- Files and cleans fingernails; folds along the back of a pocket knife.
- Datum: its pivot, a 2.42 mm pin, and the floor of its layer. The layer is 1.52 mm high at the pivot.
- Shut, it points along +x. Open, it stands at 87 degrees, where a step stops its back, 3 mm from the pivot.
- The spring below should carry it 2.5 mm from the pivot at both ends of its swing, and be pressed about 0.5 mm deeper between.
- A round screwdriver, 3.7 mm in diameter, folds beside it. From x = 11.4 on, its underside is only 1.34 mm above the floor.
- The handle's back edge, spring included, runs about 2.6 mm below the pivot from x = 9 on, and ends at x = 44.
- Wet hands, pocket damp.
- 300,000 a year.

The screwdriver next door takes part of this tool's height. A file as thick as its tang, 1.46 mm, would hit it. Beyond x = 6.5 the blade therefore steps down to 1.1 mm, which leaves about 0.2 mm below the rod. The tang keeps its full thickness, so the tool does not rock on its pin.

The stepped face carries 33 vee grooves at 0.8 mm pitch, 0.25 mm deep, which leaves 0.85 mm of steel below them. The end narrows to a hooked point, about 41 mm from the pivot, for cleaning under the nail. The underside at y = -1.5 clears the handle by about 1.1 mm.

A file wears by its edges, so the 420 stainless is hardened to 55 HRC, with the grooves milled first while it is soft. It is blanked from 1.52 mm strip. The pin hole is drilled, because the 1.25 mm of metal beside it is too narrow to pierce. Two flats and a rounded corner on the tang work the spring.

The model, in FreeCAD:

```python
"""Nail file."""

from math import radians, sin, tan

import FreeCAD as App
import Part
from FreeCAD import Vector

THIN = 1.52
PLAY = 0.06  # a tool is ground so much thinner than its spring
THIN_T = THIN - PLAY
PIN_HOLE = 2.5
BACK_OPEN = 87
BACK_FLAT, BACK_STOP, BACK_KICK = 2.5, 3, 7
BACK_LEAN = tan(radians(90 - BACK_OPEN))
BACK_TANG = [(3.2, BACK_STOP, 2), (-BACK_FLAT - BACK_STOP * BACK_LEAN, BACK_STOP, 2.5), (BACK_FLAT * (BACK_LEAN - 1), -BACK_FLAT, 1.2), (BACK_KICK, -BACK_FLAT, 0.8)]
NAIL_FILE = [*BACK_TANG, (8.5, -1.5, 0.8), (35.3, -1.5, 3), (38.5, -0.3, 4), (41.7, -0.7, 0.4), (36.8, 4.3, 9), (20, 4.7, 100), (5.5, 4.6, 2)]
FILE_STEP, FILE_T, GROOVE_X, GROOVE_PITCH, GROOVES, GROOVE_DEPTH = 6.5, 1.1, 8.8, 0.8, 33, 0.25  # the step passes under the cross driver


def outline(corners):
    """A closed outline from (x, y, radius) corners."""
    points = [Vector(x, y, 0) for x, y, _ in corners]
    arcs = []
    for i, (_, _, radius) in enumerate(corners):
        corner = points[i]
        back = (points[i - 1] - corner).normalize()
        ahead = (points[(i + 1) % len(points)] - corner).normalize()
        half = back.getAngle(ahead) / 2
        reach = radius / tan(half)
        middle = corner + (back + ahead).normalize() * (radius / sin(half) - radius)
        arcs.append((corner + back * reach, middle, corner + ahead * reach))

    edges = []
    for i, (start, middle, end) in enumerate(arcs):
        edges.append(Part.LineSegment(arcs[i - 1][2], start).toShape())
        edges.append(Part.Arc(start, middle, end).toShape())
    return Part.Wire(edges)


def plate(corners, thickness):
    """A blank with its pin hole."""
    pin_hole = Part.makeCylinder(PIN_HOLE / 2, thickness)
    return Part.Face(outline(corners)).extrude(Vector(0, 0, thickness)).cut(pin_hole)


step = Part.makeBox(50, 20, THIN, Vector(FILE_STEP, -10, FILE_T))

grooves = []
for k in range(GROOVES):
    x = GROOVE_X + k * GROOVE_PITCH
    diamond = Part.makePolygon([
        Vector(x + GROOVE_DEPTH, -10, FILE_T),
        Vector(x, -10, FILE_T + GROOVE_DEPTH),
        Vector(x - GROOVE_DEPTH, -10, FILE_T),
        Vector(x, -10, FILE_T - GROOVE_DEPTH),
        Vector(x + GROOVE_DEPTH, -10, FILE_T),
    ])
    grooves.append(Part.Face(diamond).extrude(Vector(0, 20, 0)))

result = plate(NAIL_FILE, THIN_T).cut(step).cut(grooves)
Part.show(result)
```
